- Job: gives the end of a faucet's spout tube a thread and a sealing face for a removable aerator.
- Datum: the outer face, on which the aerator's sleeve seats; depths run into the tube.
- Tube: Ø22 mm outside, end face at depth 0.8 mm, reamed to Ø20.1 mm as far as depth 6.3 mm. Permanent, watertight joint, invisible from outside.
- Sleeve: Ø22 mm, with an M18 x 1 neck reaching depth 4.5 mm.
- Rubber washer on top of the aerator: Ø15.6/11 mm, its free top at depth 5.25 mm; it needs about 0.25 mm of squeeze.
- Water to 70 °C, 10 bar if the outlet is blocked; the sleeve is unscrewed often for descaling.
- Nickel look; 60,000 a year.

A thread cannot be cut in the thin tube, so it gets a turned ring of brass CW617N, brazed in and plated.

The spur is 20.0 mm across, which leaves 0.05 mm all round for the braze. A flange of 22 x 0.8 mm seats on the tube's end, sets the depth and is polished flush with the tube.

Inside, M18 x 1 runs 4 mm deep, followed by a 1 mm relief so that the thread can finish cleanly. The relief is 18.2 mm across and leaves 0.9 mm of wall, backed by the tube.

The shoulder for the washer lies at depth 5 mm. The washer's free top is at 5.25 mm, so seating the sleeve squeezes it by 0.25 mm, however hard the user tightens. An 11 mm hole matches the washer's.

The part in CadQuery (millimetres):

```python
"""Outlet ring."""

import cadquery as cq

EDGE = 0.4  # chamfer on cut edges
PLAY = 0.1  # off a turned diameter that runs or is brazed in a bore
TUBE_D = 22
SOCKET_D = 20.1
AERATOR_D = 18
RELIEF_W = 1
AERATOR_WASHER = (15.6, 11, 1.8)
OUTLET_SEAT, OUTLET_L, OUTLET_FLANGE = 5, 6, 0.8
LAP_D = SOCKET_D - PLAY

ring = cq.Workplane("XY").circle(LAP_D / 2).extrude(OUTLET_L).faces(">Z").edges().chamfer(EDGE)
# it seats on the tube's end, and is polished flush with it
ring = ring.union(cq.Workplane("XY").circle(TUBE_D / 2).extrude(OUTLET_FLANGE))
ring = ring.cut(cq.Workplane("XY").circle(AERATOR_WASHER[1] / 2).extrude(OUTLET_L))
ring = ring.cut(cq.Workplane("XY").circle(AERATOR_D / 2).extrude(OUTLET_SEAT))
# thread relief
ring = ring.cut(
    cq.Workplane("XY", origin=(0, 0, OUTLET_SEAT)).circle(AERATOR_D / 2 + 0.1).extrude(-RELIEF_W)
)

result = ring
```
